This is the turning top of a hand-cranked rotary table, 100 mm across. Work is clamped on it with DIN 508 M6 × 8 T-nuts, or a chuck plate is, centred by a spigot 30 mm across and 2.5 mm long. Depths count down from the face on which it runs. The housing has a 76 mm bore 8 mm deep and a 34 mm bore from 25 to 33 mm. A worm wheel, bore 34 mm, is fixed from 12 to 24 mm by three M4 screws at radius 22 mm and a 4 mm pin 8 mm deep. Below 33 mm comes a 4.5 mm retainer, bore 15 mm, with three M4 screws at radius 12.5 mm. Cuts of 500 N, up to 97 mm above the running face, and 15 N m act on it. Coolant from above must pass the bearings; angles are read at the rim. Build 1,000 a year.

Everything that has to run true is round, so the table is turned from ductile iron bar. This iron runs well in an oiled iron bore, and it is tough enough for slot lips that T-nuts pull on.

The drum is ground to 75.97 mm and the journal to 33.98 mm, and the 30 mm centre recess is trued to them, so the chuck plate is centred on the true axis. The two bearings are about 25 mm apart, which turns a 500 N side cut into some 2 kN at the journal.

The top is 15 mm thick. Two T-slots cross at the centre and make four arms, 12 mm deep: an 8 mm throat over head room 14.5 × 7 mm. That leaves 5 mm lips and a 3 mm floor. Within the 30 mm recess, which is 3 mm deep, the lips are only 2 mm thick, and a tightened nut can break them out. The nuts are 13 mm long, so their middles must stay at least 22 mm from the axis. The slots run out at the rim, so a T-cutter can enter.

A 54 mm shoulder seats the wheel. The 12 mm bore ends in a 14.5 mm spout through the retainer, which carries coolant past the journal. The rim has a line every 5°.

CAD program (CadQuery, mm):

```python
"""Table."""

from math import cos, radians, sin
import cadquery as cq

SNUG = 0.02
END_PLAY = 0.01
EDGE = 0.5  # broken edges
PITCH = {3: 0.5, 4: 0.7, 5: 0.8, 6: 1, 8: 1.25}
PIVOT_Z = 19
STOP_Z = 10
TOP = 29
HEEL = PIVOT_Z - STOP_Z
HOUSING_H = TOP + HEEL
RECESS_DEPTH = 5
WORM_Z = -18
TICK_D, TICK_DEPTH, TICKS = 1, 0.15, (4.5, 3)  # engraver, depth, long and short lines
TABLE_D, TABLE_T, TABLE_EDGE, TABLE_TICKS = 100, 15, 1, 72
SLOT_W, SLOT_HEAD, SLOT_FLOOR, SLOT_ROOF = 8, 14.5, 3, 10  # throat and head room of DIN 650 size 8, for DIN 508 M6 nuts
CENTRE_D, CENTRE_DEPTH = 30, 3  # recess that centres the backplate
DRUM_D, DRUM_H, DRUM_PLAY, SHOULDER_D, JOURNAL_D, TABLE_BORE = 76, 7.5, 0.03, 54, 34, 12  # the table runs on both drum and journal
RETAINER_T = 4.5
RETAINER_R = 12.5
RETAINER_GAP = 0.3
TABLE_TAP = 9  # depth of the threads for wheel and retainer
SPOUT_D = 14.5  # leads coolant and chips out through the retainer, past the bearings
RETAINER_Z = RECESS_DEPTH - HOUSING_H - END_PLAY
JOURNAL_L, SPOUT_END = -RETAINER_Z - RETAINER_GAP, RETAINER_Z - RETAINER_T
WHEEL_W = 12
WHEEL_SCREW_R = 22
DOWEL_D = 4
DOWEL_L = 20
DOWEL_ANGLE = 60
WHEEL_TOP = WORM_Z + WHEEL_W / 2


def polar(r, angle):
    return r * cos(radians(angle)), r * sin(radians(angle))


def turned(profile):
    """A body of revolution from its (radius, z) outline."""
    return cq.Workplane("XZ").polyline(profile).close().revolve(360, (0, 0, 0), (0, 1, 0))


def rod(d, z0, z1, edge0=EDGE, edge1=EDGE):
    """The outline of one chamfered diameter, from z0 to z1."""
    points = [(d / 2 - edge0, z0), (d / 2, z0 + edge0), (d / 2, z1 - edge1), (d / 2 - edge1, z1)]
    return list(dict.fromkeys(points))


def ticks(body, d, z, count, long_every, start=0):
    """Engraves graduations on a rim, upward from its edge at z."""
    for n, length in ((count, TICKS[1]), (count // long_every, TICKS[0])):
        body = body.cut(
            cq.Workplane("XY", origin=(0, 0, z))
            .polarArray((d + TICK_D) / 2 - TICK_DEPTH, start, 360, n)
            .circle(TICK_D / 2)
            .extrude(length)
        )
    return body


def table_profile():
    """Up the outside, from the spout to the rim."""
    return [*rod(SPOUT_D, SPOUT_END, -JOURNAL_L, 0, 0), *rod(JOURNAL_D - SNUG, -JOURNAL_L, WHEEL_TOP, EDGE, 0), *rod(SHOULDER_D, WHEEL_TOP, -DRUM_H, EDGE, 0),
            *rod(DRUM_D - DRUM_PLAY, -DRUM_H, 0, EDGE, 0), *rod(TABLE_D, 0, TABLE_T, 0, TABLE_EDGE)]


table = turned([(TABLE_BORE / 2, SPOUT_END), *table_profile(), (TABLE_BORE / 2, TABLE_T)])
table = table.cut(cq.Workplane("XY", origin=(0, 0, TABLE_T)).circle(CENTRE_D / 2).extrude(-CENTRE_DEPTH))

for width, floor, roof in ((SLOT_W, SLOT_FLOOR, TABLE_T), (SLOT_HEAD, SLOT_FLOOR, SLOT_ROOF)):
    slot = cq.Workplane("XY", origin=(0, 0, floor)).box(TABLE_D, width, roof - floor, centered=(True, True, False))
    table = table.cut(slot).cut(slot.rotate((0, 0, 0), (0, 0, 1), 90))

table = ticks(table, TABLE_D, 0, TABLE_TICKS, 2, 360 / TABLE_TICKS)

for r, z in ((WHEEL_SCREW_R, WHEEL_TOP), (RETAINER_R, -JOURNAL_L)):
    for d, depth in ((4, TABLE_TAP), (4 - PITCH[4], TABLE_TAP + 3 * PITCH[4])):
        table = table.cut(
            cq.Workplane("XY", origin=(0, 0, z)).polarArray(r, 0, 360, 3).circle(d / 2).extrude(depth)
        )

table = table.cut(
    cq.Workplane("XY", origin=(*polar(WHEEL_SCREW_R, DOWEL_ANGLE), WHEEL_TOP))
    .circle(DOWEL_D / 2)
    .extrude(DOWEL_L / 2)
)

result = table
```
